- Gives a trailer strap or hook something to hold on a cableway trolley of up to 100 kg. There is one near each corner.
- It hangs under a 35 mm wide frame rail, against the ends of two 16 mm sleeves. Their M6 screws stand 36 mm apart on the rail's centreline.
- Datum: midway between those screws. The strap must pass clear of the rail's side, which is 17.5 mm from the centreline.
- Hooks are up to 12 mm thick.
- Load: braking at 0.8 g, shared by two corners, is 0.4 kN each, in the plate's plane or straight down.
- Stays outdoors with the trolley.
- Yearly need: 16.

The downward pull decides the thickness, because it bends the plate where the eye leaves the rail. The eye's centre is 38 mm out, which puts the near edge of its 14 mm hole 13.5 mm clear of the rail. At the rail's side the neck is 30 mm wide and 4.76 mm thick, less its rounded edges: 0.4 kN x 20.5 mm / 112 mm³ = 73 MPa. Through the screw holes it is 0.4 kN x 38 mm / 175 mm³ = 87 MPa. Both are well below the roughly 240 MPa yield of 6061-T6.

The foot is 35 x 60 mm, as wide as the rail, with two 6.6 mm holes. A 5 mm radius eases the inner corners where the neck meets the foot, and rounds the outer ones for hands and straps. Everything lies in one flat outline, so the laser cuts it in one go, holes included. Left square and sharp, the eye's edges could cut a strap that pulls over them. Before anodising, they are therefore rounded to 1 mm on both faces, round the hole and round the plate's whole outline, and the screw holes are deburred.

The part in FreeCAD (millimetres):

```python
"""Lashing plate."""

import FreeCAD as App
import Part
from FreeCAD import Vector

THIN = 4.76
CLEAR = {3: 3.4, 4: 4.5, 5: 5.5, 6: 6.6, 8: 8.5}
PROFILE = 35
LASH_LONG = 60
LASH_BOLT = 18
LASH_REACH = 38
LASH_EYE = (30, 14)
LASH_EDGE = 1  # rounded before anodising, so that no strap is cut


def arc(x, y, radius, start, end):
    return Part.makeCircle(radius, Vector(x, y, 0), Vector(0, 0, 1), start, end)


def line(x1, y1, x2, y2):
    return Part.makeLine(Vector(x1, y1, 0), Vector(x2, y2, 0))


x = PROFILE / 2
y = LASH_LONG / 2
eye = LASH_EYE[0] / 2
r = 5  # corners of the outline

outline = [
    arc(LASH_REACH, 0, eye, -90, 90),
    line(LASH_REACH, eye, x + r, eye),
    arc(x + r, eye + r, r, 180, 270),
    line(x, eye + r, x, y - r),
    arc(x - r, y - r, r, 0, 90),
    line(x - r, y, -x + r, y),
    arc(-x + r, y - r, r, 90, 180),
    line(-x, y - r, -x, -y + r),
    arc(-x + r, -y + r, r, 180, 270),
    line(-x + r, -y, x - r, -y),
    arc(x - r, -y + r, r, 270, 360),
    line(x, -y + r, x, -eye - r),
    arc(x + r, -eye - r, r, 90, 180),
    line(x + r, -eye, LASH_REACH, -eye),
]
part = Part.Face(Part.Wire(outline)).extrude(Vector(0, 0, THIN))

part = part.cut(Part.makeCylinder(LASH_EYE[1] / 2, THIN, Vector(LASH_REACH, 0, 0)))
for side in (-1, 1):
    part = part.cut(Part.makeCylinder(CLEAR[6] / 2, THIN, Vector(0, side * LASH_BOLT, 0)))

# the eye's hole and its outside, from where the rounding runs on along the whole smooth outline
edges = [e for e in part.Edges if isinstance(e.Curve, Part.Circle) and e.Curve.Radius > LASH_EYE[1] / 2 - 1]
part = part.makeFillet(LASH_EDGE, edges)

result = part
Part.show(result)
```
